A robot joint's electronics need a cover that a fitter can take off. Heights are from the axis of the housing's side branch; 0° points along that branch.

- Housing rim: 120 outside, 112 inside, 35.3 high at the joint's axis, rising at 24° toward the branch
- Foam seal on the rim, to be held at 1.3 mm
- Three M3 standoffs, tops at 53.1, radius 43.5, at 60°, 180° and 300°
- Plugs and leads inside reach up to 61
- A soft ring, 78 to 103 across and 1.2 thick, lies flush in the top and hides the screws; three plugs under it, 6.8 across and in line with the standoffs, seal the screws' wells
- People bump into it; dust and splashes
- 1000 a year

Bosses, ribs and a recess in one light shell, a thousand times a year, point to moulding. PC-ABS takes knocks well.

The wall is 2 mm and the top 2.8, because the ring's groove takes 1.2 and leaves 1.6. On the joint's axis the top's inside lies at 64.2, 3 mm over the highest leads.

Three bosses rest on the standoffs. They set the seal's gap, so the screws can't crush the foam. Each screw sits on a 2.5 mm floor in a well 6.6 wide at its mouth, inside the groove's width. That squeezes the ring's soft 6.8 plugs by 0.1 a side, to keep dust and splashes out.

Eighteen ribs stiffen the wall. They are 1.2 thick at their ends, but draft makes the tallest, opposite the branch, 1.9 where the wall bends inward and 2.2 at the top. Their ends hang 3.5 below the rim on a 111.4 circle, with 0.3 of play a side in the housing. They centre the cap and pass a side knock to the housing, so they must touch before the screws do. In the usual 3.4 holes the screws would have only 0.2 a side; they would touch first, and the standoffs would take the knock. The holes are therefore 4, which gives the screws 0.5 a side, and the heads, 5.5 across, still overlap them by 0.7 all round.

The heads need room too. The wells are 6.3 wide at the floor, which gives the heads 0.4 a side and leaves the bosses 1.4 mm of wall. Much wider wells would let the ring's plugs hang loose, and ribs with less than 0.2 a side could jam in the cast housing. So the ribs touch only 0.1 before the heads, and casting, moulding and standoffs can use that up. The first caps must be measured in their housings; if the ribs touch too late, cutting the mould deeper at their ends lengthens them. Moulding can use up the plugs' 0.1 of squeeze too, so the first caps must also be splashed with their rings in, to see that the wells stay dry.

Walls, wells, bosses and ribs all have draft. Inner corners at the top have 1.2 radii, and the ribs' roots 0.6, to limit sink marks. Opposite the branch the ribs grow as thick as the wall, so some marks will show there. They mar only the looks, and a fine texture on the outside makes them less plain.

The model, in build123d:

```python
"""Large cap. z = 0 is the housing's output face, 89 below the branch's axis; +x points along the branch."""

from functools import cache
from math import cos, radians, sin, tan
from build123d import *

GASKET_GAP = 1.3
CAP_WALL = 2
CAP_TOP = 2.8
CAP_TAPER = 0.6
TRIM_T = 1.2
TRIM_FLANK = 0.1
CAP_BOSS_D = 9
CAP_HOLE_D = 4  # leaves the M3 screws 0.5 a side, more than the ribs' ends have
CAP_WELL_D = 6.6  # squeezes the soft ring's plugs, 6.8 across, by 0.1 a side, and leaves the screw heads 0.4 a side at the floor
CAP_FLOOR = 2.5
CAP_FILLET = 1.2  # inside, where the top meets the wall and the bosses
RIB_FILLET, RIB_SUNK, RIB_DRAFT = 0.6, 0.05, 0.5  # at the ribs' roots; small, to limit sink marks outside
CAP_RIBS, CAP_RIB_T, CAP_RIB_W, CAP_TAB, CAP_PLAY = 18, 1.2, 3, 3.5, 0.6  # the ribs' ends centre the cap in the housing and take a knock, before the screws touch
POST_ANGLES = (60, 180, 300)


class ARM:
    """What the cap meets of the joint's electronics."""
    post_r = 43.5  # the standoffs' radius


class LARGE:
    """Sizes of the joint's housing and cap; the cap's seam, crease and top as (height over the branch's axis, slope)."""
    d, wall, axis_z, drive = 120, 4, 89, ARM
    rim, crease, top, top_d = (36, 24), (57, 9), (67, 3), 108
    trim = (78, 103)  # the soft ring
    boss_z = axis_z + 53.1  # the standoffs' tops


UP = (Align.CENTER, Align.CENTER, Align.MIN)
DOWN = (Align.CENTER, Align.CENTER, Align.MAX)


def outline(corners):
    """(radius, z) points of a turned profile from (diameter, z) corners; a third number chamfers that corner."""
    points = [Vector(d / 2, z) for d, z, *_ in corners]
    out = []
    for k, (here, corner) in enumerate(zip(points, corners)):
        sides = (points[k - 1], points[(k + 1) % len(points)])
        out += [here + (side - here).normalized() * corner[2] for side in sides] if len(corner) > 2 else [here]
    return [(round(p.X, 4), round(p.Y, 4)) for p in out]


def turned(corners):
    """Half section of a turned shape, for revolving about Z."""
    return Plane.XZ * Face(Wire.make_polygon(outline(corners)))


def sloped(z, slope):
    """A plane across the axis at z that rises toward +x."""
    return Plane((0, 0, z), x_dir=(cos(radians(slope)), 0, sin(radians(slope))), z_dir=(-sin(radians(slope)), 0, cos(radians(slope))))


def oval(d, z, slope):
    """Where a sloped plane cuts a cylinder."""
    return Face(Wire([Edge.make_ellipse(d / 2 / cos(radians(slope)), d / 2, sloped(z, slope))]))


def ring_of(r, angles, z=0):
    return [Pos(r * cos(radians(a)), r * sin(radians(a)), z) for a in angles]


def between(count):
    """Even angles, half a step off +x."""
    return [(k + 0.5) * 360 / count for k in range(count)]


def top_plane(m):
    return sloped(m.axis_z + m.top[0], m.top[1])


def rim_oval(m, d, lift):
    return oval(d, m.axis_z + m.rim[0] + (lift + GASKET_GAP / 2) / cos(radians(m.rim[1])), m.rim[1])


def cap_sections(m, wall=0, top_wall=0):
    return [rim_oval(m, m.d - 2 * wall, 0),
            oval(m.d - 2 * wall - 2 * CAP_TAPER, m.axis_z + m.crease[0] - wall / 3, m.crease[1]),
            oval(m.top_d - wall, m.axis_z + m.top[0] - top_wall, m.top[1])]


def trim_section(m, grip=0):
    inner, outer = m.trim[0] - grip, m.trim[1] + grip
    return top_plane(m) * turned([(inner, 0), (inner + 2 * TRIM_FLANK, -TRIM_T), (outer - 2 * TRIM_FLANK, -TRIM_T), (outer, 0)])


def well_mouths(m):
    """Where the cap's screw wells open on its slanted top"""
    return [post * Pos(0, 0, post.position.X * tan(radians(m.top[1]))) for post in ring_of(m.drive.post_r, POST_ANGLES, m.axis_z + m.top[0])]


@cache
def cap_skin(m):
    """The cap's outside, with the groove for the blue ring and the screw wells that the ring covers."""
    with BuildPart() as skin:
        loft(cap_sections(m), ruled=True)
        fillet(skin.faces().sort_by(Axis.Z)[-1].edges(), 1.5)
        revolve(trim_section(m), top_plane(m).location.z_axis, mode=Mode.SUBTRACT)
        for mouth in well_mouths(m):
            depth = mouth.position.Z - m.boss_z - CAP_FLOOR
            with Locations(mouth):
                Cone(CAP_WELL_D / 2 - depth * tan(radians(0.7)), CAP_WELL_D / 2, depth, align=DOWN, mode=Mode.SUBTRACT)
        with Locations(ring_of(m.drive.post_r, POST_ANGLES, m.boss_z + CAP_FLOOR)):
            Cone(CAP_HOLE_D / 2, CAP_HOLE_D / 2 + 0.05, CAP_FLOOR, align=DOWN, mode=Mode.SUBTRACT)
    return skin.part


@cache
def cap_room(m):
    """The cap's inside, round its three screw bosses"""
    sections = cap_sections(m, CAP_WALL, CAP_TOP)
    with BuildPart() as bosses:
        extrude(oval(m.d, m.axis_z + m.top[0] - CAP_TOP, m.top[1]), m.d, dir=(0, 0, 1))
        with Locations(ring_of(m.drive.post_r, POST_ANGLES, m.boss_z)):
            Cone(CAP_BOSS_D / 2, CAP_BOSS_D / 2 + 0.45, 25, align=UP)
        fillet([edge for root in bosses.faces().sort_by_distance(sections[-1].center())[0].inner_wires() for edge in root.edges()], CAP_FILLET)
    with BuildPart() as room:
        loft(sections, ruled=True)
        fillet(room.faces().sort_by(Axis.Z)[-1].edges(), CAP_FILLET)
        add(bosses.part, mode=Mode.SUBTRACT)
    return room.part


def cap_spigot(m):
    return m.d - 2 * m.wall - CAP_PLAY


def rib_sections(m, angle):
    """Foot and head of the rib at this angle. Its flanks have draft, and its rounded root follows the wall's lean, just inside the wall"""
    wall, inner = m.d / 2 - CAP_WALL, cap_spigot(m) / 2 - CAP_RIB_W
    rim, crease, top = (section.center().Z + wall * cos(radians(angle)) * tan(radians(slope)) for section, (_, slope) in zip(cap_sections(m, CAP_WALL, CAP_TOP), (m.rim, m.crease, m.top)))
    foot, sections = rim - CAP_TAB - 3, []
    for z in (foot, top + 1):
        root, draft = wall + RIB_SUNK - CAP_TAPER * (z - rim) / (crease - rim), (z - foot) * tan(radians(RIB_DRAFT))
        with BuildSketch() as section:
            with Locations((root, 0)):
                Rectangle(root - inner + draft, CAP_RIB_T + 2 * draft, align=(Align.MAX, Align.CENTER))
                Rectangle(CAP_WALL / 2, 2 * CAP_RIB_W, align=(Align.MIN, Align.CENTER))
            fillet(section.vertices().sort_by_distance((root - CAP_RIB_T, 0, 0))[:2], RIB_FILLET)
        sections.append(Pos(0, 0, z) * Rot(0, 0, angle) * section.face())
    return sections


m = LARGE

spigot = cap_spigot(m)
with BuildPart() as ribs:
    for angle in between(CAP_RIBS):
        loft(rib_sections(m, angle), ruled=True)
with BuildPart() as cap:
    add(cap_room(m))
    loft([rim_oval(m, spigot - 2, -CAP_TAB), rim_oval(m, spigot, 1 - CAP_TAB), rim_oval(m, spigot + 0.1, 0)], ruled=True)
    add(ribs.part, mode=Mode.INTERSECT)
    add(cap_skin(m) - cap_room(m))

result = cap.part
```
